A vacuum fan of 1.1 kg turns at 24,000 rpm and must be held, sealed at its inlet and kept from shaking its housing, with the same piece above and below. The fan is 100 mm across and 92 mm high, and stands between two flat seats 102.6 mm apart. The lower seat is 1.5 mm sheet with a 60 mm hole; the upper, the housing's roof of 2.5 mm ABS, has a 60 mm pocket, 3.5 mm deep. Air enters through a 40 mm inlet in the fan's lower face and leaves round its rim from 18 mm above that face. The upper rim is full width for only 16 mm. Suction at the inlet reaches 8 kPa. At two per machine we need 6,000 a year.

The seats leave 10.6 mm beyond the fan's height, or 5.3 mm at each end. The ring's floor is 6 mm thick when free, so closing the housing squeezes it by 0.7 mm, to seal the inlet and hold the fan without a screw or any metal path for the vibration. Solid rubber is too stiff for this: at a modulus of about 2.5 MPa, 0.7 mm in 6 over some 5,000 mm² takes about 1.5 kN, and the ABS roof bows long before that. So the ring is of closed-cell EPDM sponge, of about 25 kPa at a quarter's squeeze; 0.7 mm then takes about 12 kPa, or 60 N, still above the 8 kPa of suction.

A nose, 60 mm across and 2.5 mm deep, centres the ring in the hole below or the pocket above. The bore is about 50 mm, well clear of the 40 mm inlet. A wall 12 mm high grips the fan's rim; it is moulded about 2 mm under the fan's diameter, with a flared mouth to start it. It ends about 5 mm short of the air outlets and stays on the 16 mm upper rim.

The sponge is compression-moulded, with a blowing agent that swells it to fill the tool, as the shape is round, thick and free of deep undercuts. One tool serves both ends.

CAD program (OpenSCAD, mm):

```openscad
// Fan ring, moulded in closed-cell EPDM sponge of about 25 kPa at a quarter's squeeze.

$fn = 240;

FAN_D = 100;
RING_T = 6;
RING_NOSE = 60;

r = FAN_D / 2;

module ring() {
    rotate_extrude()
        polygon([
            [25, -2.5],
            [RING_NOSE / 2 - 0.3, -2.5],
            [RING_NOSE / 2, 0],
            [r + 6, 0],
            [r + 5.5, RING_T + 12],
            [r + 0.5, RING_T + 12],
            [r - 1, RING_T + 9],
            [r - 1.2, RING_T],
            [24.7, RING_T]
        ]);
}

ring();
```
